- One of two identical pivots of a lift-off server door, screwed inside the door; 80,000 a year.
- Datum: midpoint between two 6 mm screw bosses, on their faces. x points up, y away from the hinge edge, z back to the chassis.
- Bosses at x = ±4.6, for 3 mm screws with 7.6 mm washer heads. Two stops at y = 4.1 can square the part.
- The chassis eye has its vertical axis at y = -17.8, z = 16.75. Its upper face is at x = 5.6. It takes a 3.4 x 1.5 mm finger from above, 7 mm deep.
- The door's rim is at z = 12.5. Stay within x = ±15, and nothing may reach beyond y = -19.5, or the door won't swing.
- Load at the eye: 60 N along z, either way, plus the door's 3.4 N weight.
- Dry, indoors.

The eye leaves room for a finger of only 3.4 x 1.5 mm, so the part is stamped from 1.5 mm S355 strip and zinc-plated. At 80,000 a year a progressive die makes it complete, finger included.

It has a foot of 18.4 x 8 mm, an arm 9 mm wide that stands back past the rim, and a blade bent outward to the eye. The arm steps 5.4 mm upward on the way, which brings the blade's lower edge level with the eye's upper face. The finger tapers to 1.8 mm to find the eye, and the blade's edge above it rests on the eye and carries the weight. A plain 0.8 mm radius in the corner between them would widen the finger to 4.2 mm at the eye's face, and hold the edge up to 0.8 mm off. So the corner has a round notch of 0.8 mm radius instead, in the finger's side, right under the edge. This leaves the finger 2.6 mm wide there, and with the load at half its depth 60 N x 2.7 mm / (2.6 x 1.5² / 6) = 166 MPa.

The worst section is where the arm leaves the foot: 60 N x 13.8 mm / (9 x 1.5² / 6) = 245 MPa, against a yield of 355. Inside bend radii are 2.25 mm, and the screw holes stay 3.1 mm clear of the bend, so they keep their shape.

CAD program (CadQuery, mm):

```python
"""Hinge bracket. The foot lies on z = 0, the arm stands up at -y, and its finger is the pivot in the server's eye."""

import cadquery as cq

WIDTH = 193
SHEET, BEND_R, PUNCH_R = 1.5, 2.25, 0.8
HINGE_Y = 77
FOOT_L, FOOT_W, SCREW_PITCH, SCREW_HOLE = 18.4, 8, 9.2, 3.4
ARM_Y, ARM_H, ARM_W, ARM_JOG, JOG_Z = 7.1, 17.5, 9, 5.4, (5, 12.5)
BLADE_Y = WIDTH / 2 - HINGE_Y  # the finger lies flush with the rim, so that the door can swing
FINGER_W, FINGER_L, FINGER_TIP, FINGER_TAPER = 3.4, 7, 1.8, 2.5  # to the server maker's own eyes
ARM_X = FOOT_L / 2 - ARM_W
BLADE_X = ARM_X + ARM_JOG
FOOT = [(ARM_X, -FOOT_W / 2), (-FOOT_L / 2, -FOOT_W / 2), (-FOOT_L / 2, FOOT_W / 2), (FOOT_L / 2, FOOT_W / 2)]
FINGER = [(BLADE_X - FINGER_L + FINGER_TAPER, FINGER_W / 2), (BLADE_X - FINGER_L, FINGER_TIP / 2)]
BLADE = [(BLADE_X + ARM_W, -BLADE_Y), *[(x, FINGER_W / 2 - BLADE_Y - y) for x, y in FINGER], *[(x, FINGER_W / 2 - BLADE_Y + y) for x, y in FINGER[::-1]], (BLADE_X - 2 * PUNCH_R, FINGER_W - BLADE_Y)]
NOTCH = [(BLADE_X - PUNCH_R, FINGER_W - BLADE_Y - PUNCH_R), (BLADE_X, FINGER_W - BLADE_Y)]  # in the finger's side, so that the blade's edge can rest on the eye

low, high = SHEET + BEND_R, ARM_H - SHEET - BEND_R
foot = (
    cq.Workplane("XY")
    .polyline([*FOOT, (FOOT_L / 2, -BLADE_Y), (ARM_X, -BLADE_Y)])
    .close()
    .extrude(low)
    .edges("|Z")
    .fillet(PUNCH_R)
)
edge = [(ARM_X, low), (ARM_X, JOG_Z[0]), (BLADE_X, JOG_Z[1]), (BLADE_X, high)]
arm = (
    cq.Workplane("XZ")
    .polyline([*edge, *[(x + ARM_W, z) for x, z in edge[::-1]]])
    .close()
    .extrude(BLADE_Y)
    .edges("|Y")
    .edges("<<Z[1] or >>Z[1]")
    .fillet(2 * SHEET)
)
blade = (
    cq.Workplane("XY")
    .workplane(offset=high)
    .polyline(BLADE)
    .threePointArc(*NOTCH)
    .lineTo(BLADE_X, 0)
    .lineTo(BLADE_X + ARM_W, 0)
    .close()
    .extrude(ARM_H)
    .edges("|Z")
    .edges("not(>>X[-2] or >>X[-3])")  # the notch's two ends get no radius
    .fillet(PUNCH_R)
)
outline = foot.union(arm).union(blade)

# the bent sheet, seen from the side
front, back = -ARM_Y, -ARM_Y - SHEET
bracket = (
    cq.Workplane("YZ")
    .moveTo(FOOT_W, 0)
    .lineTo(back + low, 0)
    .tangentArcPoint((back, low), relative=False)
    .lineTo(back, high)
    .tangentArcPoint((front - low, ARM_H - SHEET), relative=False)
    .lineTo(-2 * BLADE_Y, ARM_H - SHEET)
    .lineTo(-2 * BLADE_Y, ARM_H)
    .lineTo(front - low, ARM_H)
    .tangentArcPoint((front, high), relative=False)
    .lineTo(front, low)
    .tangentArcPoint((back + low, SHEET), relative=False)
    .lineTo(FOOT_W, SHEET)
    .close()
    .extrude(FOOT_L, both=True)
    .intersect(outline)
    .faces("<Z")
    .workplane(origin=(0, 0, 0))
    .rarray(SCREW_PITCH, 1, 2, 1)
    .hole(SCREW_HOLE)
)

result = bracket
```
